One seal has to hold air on either side of a piston, up to 1.0 MPa from each side in turn, while sliding at up to 500 mm/s. The piston's groove is 55 mm in diameter at its floor and 3 mm wide; the anodised bore is 63 mm. On assembly the seal passes a 64 mm section with the sharp edge of an air drilling in it, then a 20° cone down to the bore. It gets a thin film of grease once, at assembly, and should keep it. The cylinder works at 5 to 50 °C, and 4,000 seals are wanted each year.

Because pressure changes sides, the section is symmetrical: two round lobes 2.7 mm across, joined by a 2.2 mm waist. It is 4.45 mm deep in a 4 mm space, a squeeze of 10%, which seals at low pressure with little friction. The round crown lets the seal ride on its grease instead of scraping it off.

The groove leaves 0.3 mm of side room, so air can get beside the seal and press it outward.

As moulded, the inside is 54.7 mm, a slight stretch on the 55 mm floor. Fitted but not yet squeezed, the outside is 55 + 2 x 4.45 = 63.9 mm. It therefore clears the 64 mm section and the drilling's edge, and is first compressed on the cone.

Nitrile suits grease and this temperature range. The pressing mould parts away from the crowns, so no flash crosses a sealing band.

CAD program (build123d, mm):

```python
"""Piston seal. Two round lobes and a waist: it seals both ways and rides on the grease."""

from build123d import *

SEAL_ID, SEAL_OD, SEAL_W, SEAL_WAIST = 54.7, 63.6, 2.7, 2.2  # as moulded; fitted, it is squeezed 10% and has 0.3 of side play

lobe = SEAL_W / 2
with BuildPart() as seal:
    with BuildSketch(Plane.XZ):
        with Locations((SEAL_ID / 2 + lobe, 0), (SEAL_OD / 2 - lobe, 0)):
            Circle(lobe)
        with Locations(((SEAL_ID + SEAL_OD) / 4, 0)):
            Rectangle((SEAL_OD - SEAL_ID) / 2 - SEAL_W, SEAL_WAIST)
    revolve(axis=Axis.Z)

result = seal.part
```
